The laminated core of a 300 kVA transformer is insulated from its steel clamps and must be earthed at one place only, by a conductor from the top yoke to the rear upper clamp. Heights count from the clamp's lower edge: the yoke's flat side ends at 75 mm, the clamp's web runs on to 115 mm, and at 87 mm the web has a 9 mm hole for an M8 bolt, whose 16 mm washer lies on the core side. Yoke and web are squeezed together over a 1 mm insulating board, which has a notch 27 mm wide, open at the top and starting at 34 mm; below 26 mm the yoke has joints that must not be bridged, the joint hums at 120 Hz in warm air, and 300 are needed a year.

The clamp already presses hard on the yoke, so it can also make the contact. A flat strip in the board's notch needs no hole or weld in the core.

Its thickness has to be the board's, 1 mm. Thinner, it would lie loose; thicker, it would hold the clamp off the board.

It is 25 mm wide, which leaves 1 mm each side in the notch, and 65 mm long. With its 9 mm hole 13 mm from the top end, it reaches down to 35 mm. That gives 40 x 25 mm of contact on the yoke and stays 9 mm above the joints. The bolt's washer clears the yoke by 4 mm.

Copper conducts well and is soft enough to bed on the steel; tin keeps the bolted face from tarnishing. The blank is laser-cut with 2 mm corners, then tumbled, because a burr would keep the strip from lying flat on the core.

The model, in build123d:

```python
"""Core earth strip. Squeezed against the top yoke and bolted to the rear clamp: the core's only earth.

z = 0 is the middle of the bolt hole, 87 above the clamp's lower edge; the face on x = 0 lies on the clamp's web.
"""

from build123d import *

CLEARANCE_HOLE = {6: 8, 8: 9, 10: 11, 12: 13.5}
INSULATION_T = 1
EARTH_STRIP_W = 25
EARTH_STRIP_L = 65
EARTH_STRIP_END = 13

with BuildPart() as strip:
    with BuildSketch(Plane.YZ):
        with Locations((0, EARTH_STRIP_END)):
            RectangleRounded(EARTH_STRIP_W, EARTH_STRIP_L, 2, align=(Align.CENTER, Align.MAX))
        Circle(CLEARANCE_HOLE[8] / 2, mode=Mode.SUBTRACT)
    extrude(amount=-INSULATION_T)

result = strip.part
```
